The rear end of a servo motor carries a resolver that needs protection from dust, splashes and knocks. The motor's end face is the datum and is 60 mm across. A fixed ring of 40.96 mm stands on it, 27 mm high, with the resolver inside, and in the middle a rotating screw head reaches 32 mm. Three M3 threads, 7 mm deep, are ready in the face on a circle of 49 mm. The motor rides on a robot in a dusty body shop, and fitters open this end when they set the resolver to zero. 400 motors are built a year.

The cover is a plain cup, turned from 6061 bar and painted with the motor on its outside only. The bore and the face that meets the motor are masked, as paint would take up the bore's play of 0.04 mm. Paint and masking have no shape to model, so a note in the program calls for both. A drawn or cast cup would need a tool, and 400 a year do not pay for one.

Its bore of 41 mm slips over the resolver's ring and centres it, so the screws only hold it down. The bore is 36 mm deep, which leaves 4 mm above the rotating screw head, and the floor is 4 mm thick. The outside is 60 mm, flush with the motor.

That leaves a wall of 9.5 mm, enough for three long M3 screws to run through it from the rear. Their heads are sunk 5 mm, and 40 mm screws then reach 5 mm into the motor's threads. The cap comes off with one key and without disturbing the resolver.

Bare faces alone would let water creep in between them, and also down past the screws, where only 1.8 mm of face lies between each hole and the bore's chamfer. The cap's whole end face, round the screw holes too, therefore gets a thin film of flange sealant. It stays soft, so that the cap still comes off by hand once the screws are out. The fitters wipe it off both faces and renew it each time the cap has been off.

The model, in build123d:

```python
"""End cap."""

import math
from build123d import *

CONNECTOR_ANGLE = -15
EDGE = 0.5
CLEAR = {3: 3.4, 4: 4.5, 5: 5.5, 6: 6.6}
COUNTERBORE = {3: 6.5, 4: 8, 5: 10, 6: 11}
CASING_END_Z = 451
CAP_D = 60
CAP_END_Z = 491
CAP_PCD = 49
CAP_ANGLE = -93
CAP_SINK = 5
RESOLVER_SEAT_D = 41


def contour(start, rows, way=1):
    """Corners (diameter, height over start) of a turned outside, or with way=-1 of a bore.
    A row is (diameter, the height where it ends), and may add the chamfers at its two ends. A cone has two diameters."""
    ends = [row[0] if isinstance(row[0], tuple) else (row[0], row[0]) for row in rows]
    points, z = [], start
    for k, (row, (first, last)) in enumerate(zip(rows, ends)):
        before = way * (first - ends[k - 1][1]) / 2 if k else math.inf
        after = way * (last - ends[k + 1][0]) / 2 if k + 1 < len(rows) else math.inf
        sizes = row[2:] or (EDGE, EDGE)
        a, b = (min(size, step) if step > 0.1 and first == last > 0 else 0 for size, step in zip(sizes, (before, after)))
        points += [(first - 2 * way * a, z), (first, z + a), (last, row[1] - b), (last - 2 * way * b, row[1])]
        z = row[1]
    points = [(round(d, 3), round(z - start, 3)) for d, z in points]
    return [p for k, p in enumerate(points) if not k or p != points[k - 1]]


def turning(start, outside, inside=None):
    """The outside and the bore of a turned piece whose own origin lies at the height start."""
    return contour(start, outside), contour(start, inside or [(0, outside[-1][1])], -1)


def half_section(shape):
    """The sketch that a turned piece is revolved from."""
    outside, inside = shape
    with BuildSketch(Plane.XZ) as sketch:
        Polygon(*[(d / 2, z) for d, z in outside + inside[::-1]], align=None)
    return sketch.sketch


def polar(radius, angle, x=0):
    return x + radius * math.cos(math.radians(angle)), radius * math.sin(math.radians(angle))


def bolt_circle(diameter, count, start=0, x=0):
    return [polar(diameter / 2, start + k * 360 / count, x) for k in range(count)]


CAP_HOLES = bolt_circle(CAP_PCD, 3, CAP_ANGLE - CONNECTOR_ANGLE)
END_CAP = turning(CASING_END_Z, [(CAP_D, CAP_END_Z, 0.3, 1)], [(RESOLVER_SEAT_D, CAP_END_Z - 4), (0, CAP_END_Z)])

# Painted on the outside only, with the bore and the end face at z = 0 masked.
# At each fitting that whole face, round the screw holes too, gets a thin film of flange sealant that stays soft.
with BuildPart() as cap:
    revolve(half_section(END_CAP), Axis.Z)
    with Locations(*[(x, y, CAP_END_Z - CASING_END_Z) for x, y in CAP_HOLES]):
        CounterBoreHole(CLEAR[3] / 2, COUNTERBORE[3] / 2, CAP_SINK)

result = cap.part
```
